Each end of a gearbox crossmember rests on a flat frame ledge that runs from 540 to 600 mm from the car's centre line, and is held by two 3/8 in bolts at 567.5 mm, 107 mm apart along the car; the holes vary by 5 mm across the car and 1.5 mm along it. The piece wanted here, 1,200 a year, joins that ledge to two upright rails of 4.76 mm plate, 34.1 mm either side of the bolts' middle, and passes 890 N down in a bump, in road salt. The rails end at 513 mm, from the ledge's top face to 32 mm above it, apart from a tongue 6 mm high at the top that runs 4.8 mm further out and a strip below the ledge's top face that runs to 533 mm; a 9 mm radius fills the corner above the strip.

The rails offer an upright end and a level strip, so an angle fits both and can be welded on two faces. I laser cut it from 4.76 mm S355MC, which takes a 5 mm inside bend; the outside radius of 9.8 mm then clears the filled corner of the rails.

The flat part is 73 x 135 mm and reaches from the rail ends to 586 mm, so it stays on the ledge. Its two slots, 22 x 14 mm, run across the car and give each bolt 6 mm either way, and 2 mm along the car. The bolts sit far enough from the bend to leave the slots undistorted.

The leg stands 32 mm high. Its free edge narrows to 84 mm, a little wider than the pair of rails, but the first 22 mm keep the full width to lie on the bending die. Two notches in that edge take the rails' tongues and locate the plate for welding.

The part in OpenSCAD (millimetres):

```openscad
/*
End plate, drawn upside down.

X runs outward from the rails' ends, 513 mm from the car's centre line.
Z runs down from the leg's free edge, so the ledge's top face is at Z = 32.
*/

$fn = 96;

T = 4.76; // 3/16 in
BEND_R = 5; // inside radius of the bend
OUTER_R = BEND_R + T;
FLANGE_END_H = 22; // height over which the leg keeps its full width, to lie on the die
RELIEF_R = 1;
PLAY = 0.25; // a side, beside each tongue in its notch; covers cut and plate tolerance
BENT_PLAY = 0.5; // at the bottom of each notch; covers the bend's tolerance too
TONGUE_H = 6; // each rail ends in a tongue that lies in a notch of the end plate's leg
RAIL_GAP = 63.5; // 2 1/2 in, between the rails
RAIL_Y = (RAIL_GAP + T) / 2;
PLATE_X = 513;
PLATE_W = 73;
PLATE_L = 135;
PLATE_TOP_Z = 32;
PLATE_CORNER_R = 4;
LEG_FOOT_L = 84;
FRAME_SPAN = 1135; // for 3/8-16 UNC bolts
FRAME_PITCH = 107;
FRAME_SLOT_L = 22;
FRAME_SLOT_W = 14;

eps = 0.01;

// Points of a quarter of the bend, from angle a to angle b
function bend(r, a, b, n = $fn / 4) = [
    for (i = [0:n])
        let (angle = a + (b - a) * i / n)
        [OUTER_R + r * cos(angle), PLATE_TOP_Z - OUTER_R + r * sin(angle)]
];

// Extrudes a shape drawn in Y and Z through the leg
module through_leg(depth) {
    translate([-eps, 0, 0])
        rotate([90, 0, 90])
            linear_extrude(depth + 2 * eps)
                children();
}

// The notches for the rails' tongues, relieved in their corners.
module mortise(length, height, centres, depth) {
    through_leg(depth)
        for (c = centres)
            translate(c) {
                square([length, height], center = true);
                for (i = [-1, 1], j = [-1, 1])
                    translate([i * (length - RELIEF_R) / 2, j * (height - RELIEF_R) / 2])
                        circle(RELIEF_R);
            }
}

module bent_plate() {
    rotate([90, 0, 0])
        linear_extrude(PLATE_L, center = true)
            polygon(concat(
                [[0, 0], [T, 0]],
                bend(BEND_R, 180, 90),
                [[PLATE_W, PLATE_TOP_Z - T], [PLATE_W, PLATE_TOP_Z]],
                bend(OUTER_R, 90, 180)
            ));
}

// What rounding takes off one corner of the ledge
module corner() {
    translate([PLATE_W - PLATE_CORNER_R, PLATE_L / 2 - PLATE_CORNER_R, PLATE_TOP_Z - T - eps])
        linear_extrude(T + 2 * eps)
            difference() {
                square(PLATE_CORNER_R + eps);
                circle(PLATE_CORNER_R);
            }
}

// The leg tapers to a little more than the width over both rails
module taper() {
    through_leg(T)
        polygon([
            [LEG_FOOT_L / 2, 0],
            [LEG_FOOT_L / 2, -eps],
            [PLATE_L / 2 + eps, -eps],
            [PLATE_L / 2 + eps, PLATE_TOP_Z - FLANGE_END_H],
            [PLATE_L / 2, PLATE_TOP_Z - FLANGE_END_H]
        ]);
}

module frame_slots() {
    translate([FRAME_SPAN / 2 - PLATE_X, 0, PLATE_TOP_Z - T - eps])
        linear_extrude(T + 2 * eps)
            for (y = [-FRAME_PITCH / 2, FRAME_PITCH / 2])
                hull()
                    for (i = [-1, 1])
                        translate([i * (FRAME_SLOT_L - FRAME_SLOT_W) / 2, y])
                            circle(d = FRAME_SLOT_W);
}

difference() {
    bent_plate();

    for (side = [0, 1])
        mirror([0, side, 0]) {
            corner();
            taper();
        }

    frame_slots();

    // Notches for the rails' tongues
    mortise(T + 2 * PLAY, 2 * (TONGUE_H + BENT_PLAY), [[-RAIL_Y, 0], [RAIL_Y, 0]], T);
}
```
